A lift pushes 25 upright wafers, 150 x 0.675 mm and 0.7 kg in all, out of a cassette from below, and needs a carrier that holds them at 4.76 pitch without metal, touching them at most 8 in from the edge. From the tops of the lift's two blades and the middle of the batch, the wafers' centres lie 90 up, M4 threads are at 13 to each side and 38 to front and rear, and two 4 mm pins stand 3.5 proud at 13 left, 22 front and 13 right, 22 rear; it must adjust by 1 either way along the pitch, pass a deck window of 76 x 138 with radius-3 corners, and vanish when the blades sink to 37 under the deck. Fingers may lie at the window as it comes down; the lift then presses with at most 64 N, and backs off once it lags by 0.2. Traces of dilute acid and ammonia occur, and 40 are made a year.

PEEK may touch wafers and stands the acid traces; the comb is milled and its straight slots are sawn.

Two ribs bear on each wafer's rim at 21° either side of its lowest point, so its weight centres it. Slots 6.5 deep keep within the 8 allowed. They are 0.76 wide for 3.5, then open at 60° until only 0.54 of crest is left between them, so a wafer that stands off its pitch still finds its slot.

The play of 0.085 acts over about 10.4 of height, so a wafer's top leans 0.085 x 150 / 10.4 = 1.2. Two neighbours use 2.4 of their 4.1 gap; with 0.15 of play they would touch.

The floor is 74 x 134 x 12. Its screw and pin slots give the ±1, and 1 still remains to the window. The ribs reach 30.8, under the 37 available. A 2.5 bevel round the lower edge pushes aside a finger that reaches up to 3.5 over the window. One that lies farther in is pinched against the window's edge, and only the lift's limit of 64 N and its backing off protect it.

CAD program (CadQuery, mm):

```python
"""Vee comb."""

import math
import cadquery as cq


def cos(degrees):
    return math.cos(math.radians(degrees))


def tan(degrees):
    return math.tan(math.radians(degrees))


def row(count, pitch, middle=0):
    return [middle + (k - (count - 1) / 2) * pitch for k in range(count)]


CLEARANCE = {3: 3.4, 4: 4.5, 5: 5.5, 6: 6.6, 8: 9}
COUNTERBORE = {3: 6.5, 4: 8, 5: 10, 6: 11, 8: 17}

PIN_SLOT = 4.05
PIN_PROUD = 3.5  # of the blades' pins
PIN_SLOT_DEEP = PIN_PROUD + 1
WAFER_D = 150
WAFERS = 25
PITCH = 4.76
WAFER_R = WAFER_D / 2
SLOT_FLANK = 30  # of the slots' lead-ins, on each side
SLOT_YS = row(WAFERS, PITCH)
COMB_SEAT_H = 78
COMB_W = 74
COMB_L = 134
COMB_FLOOR = 12
COMB_R, COMB_BEVEL = 3, 2.5  # its corners clear the window's; its lower edge pushes aside a finger that reaches only a little over the window
COMB_SLOT, COMB_LAND = 6.5, 3.5  # the teeth come nearly to an edge, and so find a wafer anywhere in the cassette's wider slot
SLOT_W = 0.76  # a comb holds a wafer by its lowest 10 only: in a wider slot, neighbours would lean on each other
SETTING = 2  # the comb slides so far along the pitch, and is set to the cassette's first slot with a blade gauge
VEE_ANGLE, VEE_INNER = 21, 18
VEE_RIBS = [(-COMB_W / 2, -VEE_INNER, -VEE_ANGLE), (VEE_INNER, COMB_W / 2, VEE_ANGLE)]
BLADE_XS = row(2, 26)
BLADE_HOLES = [(x, y) for x in BLADE_XS for y in row(2, 76)]
BLADE_PINS = list(zip(BLADE_XS, row(2, 44)))  # one in each blade
HEAD_SINK = 4.5
COMB_BOLT_D = 4


def both_halves(points):
    """The outline whose right half, from the bottom up, is given."""
    return [*points, *((-x, y) for x, y in reversed(points))]


def slot_form(width, land, deep, length):
    """The room of one wafer slot: its floor on z = 0, parallel sides for the land, then a 60 degree lead-in."""
    top = deep + 0.3
    outline = both_halves([(width / 2, 0), (width / 2, land), (width / 2 + (top - land) * tan(SLOT_FLANK), top)])
    return cq.Workplane("YZ").polyline(outline).close().extrude(length / 2, both=True)


def slots_along_y(points, width, floor, high):
    return (
        cq.Workplane("XY", origin=(0, 0, floor))
        .pushPoints(points)
        .slot2D(SETTING + width, width, 90)
        .extrude(high)
    )


def slotted_holes(body, points, d, grip, sink):
    """Counterbored slots, in which a piece is set along the pitch."""
    return (
        body
        .cut(slots_along_y(points, CLEARANCE[d], 0, grip))
        .cut(slots_along_y(points, COUNTERBORE[d], grip, sink))
    )


def on_rim(angle, radius=WAFER_R):
    """From a wafer's centre to a place on its rim, angle degrees right of the bottom; z points at the centre."""
    return cq.Location((0, 0, 0), (0, 1, 0), -angle) * cq.Location((0, 0, -radius))


centre = COMB_FLOOR + COMB_SEAT_H
crest = [
    (x, centre - (WAFER_R - COMB_SLOT) / cos(VEE_ANGLE) + x * tan(VEE_ANGLE))
    for x in (COMB_W / 2, VEE_INNER)
]
comb = (
    cq.Workplane("XZ")
    .polyline(both_halves([(COMB_W / 2, 0), *crest, (VEE_INNER, COMB_FLOOR)]))
    .close()
    .extrude(COMB_L / 2, both=True)
    .edges("|Z and (<X or >X)")
    .fillet(COMB_R)
    .faces("<Z")
    .edges()
    .chamfer(COMB_BEVEL)
)

# Slots for the screws, and two that slide on the blades' pins
comb = slotted_holes(comb, BLADE_HOLES, COMB_BOLT_D, COMB_FLOOR - HEAD_SINK, HEAD_SINK)
comb = comb.cut(slots_along_y(BLADE_PINS, PIN_SLOT, 0, PIN_SLOT_DEEP))

for x0, x1, angle in VEE_RIBS:
    form = slot_form(SLOT_W, COMB_LAND, COMB_SLOT, x1 - x0 + 2 * COMB_SLOT).val()
    slots = [form.moved(cq.Location((0, y, centre)) * on_rim(angle)) for y in SLOT_YS]
    comb = comb.cut(cq.Workplane(obj=cq.Compound.makeCompound(slots)))

result = comb
```
